A toy quadcopter needs 800,000 of these a year, four to each aircraft, to join a small plastic gear to a propeller at up to 11,200 rpm and 2.9 mN·m. Taking z from the motor's height, the shaft runs in two bronze bushes of 1.53 mm bore, from z = −4 to −2 and from 4.2 to 6.2; between them sits the gear, 5.35 mm long with a 1.6 mm bore, and at z = 12.7 the shaft's end meets the floor of the propeller's bore, which grips the last 1.6 mm and must not slip round. The gear's teeth wedge if it sinks by 0.17 mm, so a user's push on the propeller has to go into the lower bush, and the user must be able to pull the propeller off.

The push must reach the lower bush before the teeth wedge, so the shaft needs a shoulder: a collar 2.4 mm across and 0.6 thick. Turned from bar of that size, a 1.5 mm shaft would lose about 60% of the metal. At 800,000 a year I head it from wire instead, in 420 stainless, which can then be hardened. The two journals are ground to 1.5 mm for the bushes.

The collar stands 0.1 mm above the lower bush, inside the 0.17 mm allowed. Its top is also the stop for the gear as that is pressed on. A knurl of 1.7 mm is 0.1 mm larger than the gear's bore and bites into it, so the gear can't turn on the shaft. The collar, the gear and 0.25 mm of float fill the 6.2 mm between the bushes.

At the top, a flat 0.3 mm deep and 2.2 mm long drives the propeller, which still pulls straight off. The shaft is 16.4 mm long.

The model, in build123d:

```python
"""Rotor shaft; z = 0 is its lower end, 3.7 below the motor's height. Its collar stands on the lower bush, and a flat drives the hub; the knurl is drawn as a plain round over its crests."""

from math import radians, tan
from build123d import *

SUB = Mode.SUBTRACT
SHAFT_D, SHAFT_L, SHAFT_Z, SHAFT_CONE, COLLAR_D, COLLAR_T = 1.5, 16.4, -3.7, 0.3, 2.4, 0.6
GEAR_KNURL_D, GEAR_KNURL = 1.7, (2.9, 7.2)  # from the shaft's lower end; the round is drawn 0.5 further down, to the collar
FLAT_DEPTH = 0.3
FLAT_L = 2.2
BUSH_L = 2
LOWER_BUSH_Z = -4
END_PLAY = 0.1, 0.15  # down and up; the teeth would wedge only 0.17 down
COLLAR_Z = LOWER_BUSH_Z + BUSH_L + END_PLAY[0]


def slope(angle):
    return tan(radians(angle))


def outline(points):
    """A face through corners (x, y) or (x, y, radius)."""
    with BuildSketch() as sketch:
        with BuildLine():
            Polyline(*(p[:2] for p in points), close=True)
        make_face()
        for p in points:
            if len(p) > 2 and p[2] > 0:
                fillet(sketch.vertices().sort_by_distance((p[0], p[1], 0))[0], p[2])
    return sketch.face()


def grown(face, amount):
    with BuildSketch() as sketch:
        add(face)
        if amount:
            offset(amount=amount, kind=Kind.INTERSECTION)
    return sketch.face()


def pad(face, z0, z1, draft=0, mode=Mode.ADD):
    """Extrudes a plan from z0 to z1; it narrows by the draft on its way."""
    face = outline(face) if isinstance(face, list) else face
    if draft < 0:
        return pad(grown(face, abs(z1 - z0) * slope(-draft)), z1, z0, -draft, mode)
    prism = extrude(face, amount=abs(z1 - z0), taper=draft, mode=Mode.PRIVATE)
    add(Pos(0, 0, z0) * (prism if prism.center().Z * (z1 - z0) > 0 else prism.mirror(Plane.XY)), mode=mode)


def block(x0, x1, y0, y1, z0, z1, draft=0, mode=Mode.ADD):
    pad([(x0, y0), (x1, y0), (x1, y1), (x0, y1)], z0, z1, draft, mode)


def shaft_profile(journal_d=SHAFT_D):
    """Radius and height, from the lower end: journal, collar, knurl for the crown gear, and journal up to the hub."""
    r, collar, gear, under, (low, high) = journal_d / 2, COLLAR_D / 2, GEAR_KNURL_D / 2, COLLAR_Z - SHAFT_Z, GEAR_KNURL
    return [(0, 0), (r - 0.15, 0), (r, 0.2), (r, under), (collar, under), (collar, under + COLLAR_T), (gear, under + COLLAR_T), (gear, high), (r, high + SHAFT_CONE),
            (r, SHAFT_L - 0.2), (r - 0.15, SHAFT_L), (0, SHAFT_L)]


with BuildPart() as shaft:
    with BuildSketch(Plane.XZ):
        Polygon(*shaft_profile(), align=None)
    revolve(axis=Axis.Z)
    block(-SHAFT_D, SHAFT_D, SHAFT_D / 2 - FLAT_DEPTH, SHAFT_D, SHAFT_L - FLAT_L, SHAFT_L, mode=SUB)

result = shaft.part
```
